- Closes both fingers of a robot's gripper at once, and keeps them closed when the power is off.
- Datum: its own axis, z = 0 level with the finger pivots, z toward the fingertips, mm.
- Two bronze wheels, one each side, axes 25.5 away: 22 teeth, module 1.5, right-handed, for a single start of 18 pitch diameter.
- Motor shaft: 4 mm with a flat, ending at z -10; it brings up to 2.8 N m.
- Angular contact bearing 10 x 19 x 5 at z -26 to -21; lip seal for a 12 shaft at z -20.6 to -17.6.
- Thrust bearing with a 6 bore, z 13 to 18.
- The wrist's bore is 21.6 up to z 12.5.
- Peak 27 N m at both wheels together: 1,640 N toward the tips when gripping, and the same backwards when the fingers open against something.
- Beyond the seal it works in the open: water, grit, wash-down.
- 400 a year.

This worm works outside its seal, in water and grit, so plain steel would rust. I turn it from 420 stainless, which can be hardened, and polish it for the bronze.

A single start on 18 mm has a lead angle of 4.8 degrees and so holds the grip without power. The thread is 22 mm long and 21 mm over the tips, which clears the wrist's 21.6 mm bore.

Gripping pushes the worm toward the fingertips. A shoulder of 11 mm behind the 6 mm nose meets the thrust bearing there: 1,640 N on 66.8 mm² is about 25 MPa. The bearing's balls run on a circle of about 10 mm, and the shoulder must reach past it: one of 8.5 mm would stand the pressure, at 58 MPa, but would end 0.75 mm inside the balls, and the washer would dish. Fingers that open against something push the worm back, and a shoulder from 12 to 10 mm passes that to the angular contact bearing.

The same 12 mm collar, 4 mm long, is the seal's running land. A 4.02 mm bore, 17.5 mm deep, takes the motor's shaft, with an M3 set screw on its flat. The motor's peak of 2.8 N m is too much for that screw alone, so the shaft is also bonded in with retaining compound: over the 16 mm that it reaches in, the bond bears about 9 MPa, of the 20 or so that such a compound holds. The screw's hole lies outside the seal, so thread locker must close it, or water runs along the flat to the motor.

CAD program (CadQuery, mm):

```python
"""Worm. The gripper's, with a land for its lip seal."""

from math import pi, radians, tan
import cadquery as cq

WORM_MODULE = 1.5
WORM_D = 18
WORM_HALF = 11
WORM_LEAD = pi * WORM_MODULE
WORM_SCREW_Z = -15
WORM_MOTOR_Y = 32

MOTOR_SHAFT_D = 4


def turned(*points):
    """Revolves (diameter, z) points about Z."""
    return (
        cq.Workplane("XZ")
        .polyline([(d / 2, z) for d, z in points])
        .close()
        .revolve(360, (0, 0, 0), (0, 1, 0))
    )


WORM_FOOT = 6 - WORM_MOTOR_Y


def threaded_worm(*nose):
    """Hardened and polished."""
    tip, root, flank, foot = WORM_D + 2 * WORM_MODULE, WORM_D - 2.5 * WORM_MODULE, tan(radians(20)), WORM_FOOT
    worm = turned(
        *nose,
        (tip, WORM_HALF), (tip, -WORM_HALF),
        (11.5, -WORM_HALF), (11.5, foot + 5),
        (10, foot + 5), (10, foot + 0.4), (10 - 2 * 0.4, foot),
        (0, foot),
    )

    def gap(d):
        return WORM_LEAD / 4 + (d - WORM_D) / 2 * flank

    helix = cq.Wire.makeHelix(WORM_LEAD, WORM_LEAD, WORM_D / 2)
    groove = (
        cq.Workplane("XZ")
        .polyline([
            (root / 2, -gap(root)),
            (tip / 2 + 0.3, -gap(tip + 0.6)),
            (tip / 2 + 0.3, gap(tip + 0.6)),
            (root / 2, gap(root)),
        ])
        .close()
        .sweep(cq.Workplane(obj=helix), isFrenet=True)
    )
    for k in range(-3, 3):
        worm = worm.cut(groove.translate((0, 0, k * WORM_LEAD)))

    bore = cq.Workplane("XY", origin=(0, 0, foot)).circle((MOTOR_SHAFT_D + 0.02) / 2).extrude(17.5)
    screw = cq.Workplane("YZ", origin=(0, 0, WORM_SCREW_Z)).circle(3 / 2).extrude(5.75)
    return worm.cut(bore).cut(screw)


# the shoulder backs the thrust washer past its balls
worm = threaded_worm((0, 18), (6 - 2 * 0.4, 18), (6, 18 - 0.4), (6, 13), (11, 13), (11, WORM_HALF))
land = turned(
    (11, WORM_FOOT + 5), (12 - 2 * 0.2, WORM_FOOT + 5), (12, WORM_FOOT + 5 + 0.2),
    (12, WORM_FOOT + 9), (11, WORM_FOOT + 9),
)

result = worm.union(land)
```
